- Hinge for the lever of a server disk tray; pressed in from above, never removed.
- Datum: the seat for its head, depths downward, in mm.
- Housing, glass-filled plastic: a counterbore 4.0 across and 0.7 deep above the seat; an upper hole of 3.13 from 0 to 1.1; a lower hole of 2.98 from 15.5 to 17.1.
- Lever between them: 3.2 holes, turning 60°.
- A coil spring of 3.3 inside diameter sits round the middle and must not be scraped or pushed aside.
- Nothing may stand above the counterbore or below the lower hole.
- Load: about 190 N across the pin when the open lever is forced.
- 500 cycles, dry air.
- 100,000 a year.

A pin that gripped all the way would drag through the spring and shave both holes. This one is stepped, so it runs in freely and grips only over the last millimetre.

- **Shank:** 3.0 mm, free in the upper hole and in the lever, 0.02 mm tight in the lower hole.
- **Neck:** 3.15 mm over 1 mm under the head, 0.02 mm tight in the upper hole, and knurled to hold.
- **Tip:** tapers to 2.3 mm over 0.6 mm, to find the spring and the lower hole.
- **Length:** 17 mm, which ends 0.1 mm inside the lower hole.
- **Head:** 3.8 × 0.6 mm, below the counterbore's rim.

The load shears two sections: 190 / (2 × 7.07) = 13 MPa, little for 304 stainless. Cold heading from wire forms the head in one blow.

The part in OpenSCAD (millimetres):

```openscad
// Hinge pin.

$fn = 96;

PIN_D = 3;
PIN_L = 17;
PIN_HEAD_D = 3.8;
PIN_HEAD_H = 0.6;
PIN_NECK_D = 3.15;
PIN_NECK_L = 1;
PIN_LEAD = 0.6;
PIN_TIP_D = 2.3;

// Radius and height along the hinge pin, from its tapered tip over the neck to the head.
module pin_profile() {
    shank = PIN_D / 2;
    neck = PIN_NECK_D / 2;
    head = PIN_HEAD_D / 2;
    polygon([
        [0, -PIN_L],
        [PIN_TIP_D / 2, -PIN_L],
        [shank, PIN_LEAD - PIN_L],
        [shank, -PIN_NECK_L - 0.2],
        [neck, -PIN_NECK_L],
        [neck, 0],
        [head, 0],
        [head, PIN_HEAD_H - 0.15],
        [head - 0.15, PIN_HEAD_H],
        [0, PIN_HEAD_H]
    ]);
}

// The knurl on its neck is drawn plain
rotate_extrude() pin_profile();
```
